A rover's wheel axles, 12 mm in diameter, must not slide through their bearings. Design the stop ring that sits on the shaft against a bearing's inner ring, which is 17.5 mm across; the seal and outer ring beside it must not be touched. From the bearing's face, the housing's rim stands up to 3.5 mm high around the ring, and a circlip inside that rim leaves 24 mm free. In half of the places a sprocket rests against the ring's far side, 10 mm from the bearing. The axle pushes with 95 N when the rover turns. The ring must be set by hand tools after the axle is in, and live in damp air with ammonia. We need 80 a year.

The ring is turned and reamed from free-cutting steel bar, then zinc plated against the damp. Its length is 10 mm, as the sprocket requires.

A nose 16.5 mm across and 2 mm long bears on the inner ring only, half a millimetre inside its edge all round. Behind it the body grows to 22 mm, which passes the circlip with 1 mm to spare on each side.

That diameter leaves a 5 mm wall over the shaft, enough for an M4 x 5 set screw that ends flush. The screw sits 6 mm from the bearing, so its hole begins at 4 mm, just clear of the housing's 3.5 mm rim, and a key can reach it. One screw is enough to hold 95 N. Chamfers of 0.5 mm at the bore's nose end and on the far face ease it onto the shaft.

CAD program (CadQuery, mm):

```python
"""Collar. The nose, at z = 0, bears on a bearing's inner ring only."""

import cadquery as cq

SHAFT_D = 12
COLLAR_D, COLLAR_L, NOSE_D, NOSE_L = 22, 10, 16.5, 2
COLLAR_SCREW_Z = (COLLAR_L + NOSE_L) / 2
LEAD_IN = 0.5

collar = (
    cq.Workplane("XY")
    .circle(NOSE_D / 2)
    .extrude(NOSE_L)
    .faces(">Z")
    .workplane()
    .circle(COLLAR_D / 2)
    .extrude(COLLAR_L - NOSE_L)
    .faces(">Z")
    .workplane()
    .hole(SHAFT_D)
)
collar = collar.faces(">Z").edges().chamfer(LEAD_IN)
collar = collar.faces("<Z").edges(cq.selectors.RadiusNthSelector(0)).chamfer(LEAD_IN)

screw_hole = (
    cq.Workplane("YZ", origin=(0, 0, COLLAR_SCREW_Z))
    .circle(4 / 2)  # M4
    .extrude(COLLAR_D)
)

result = collar.cut(screw_hole)
```
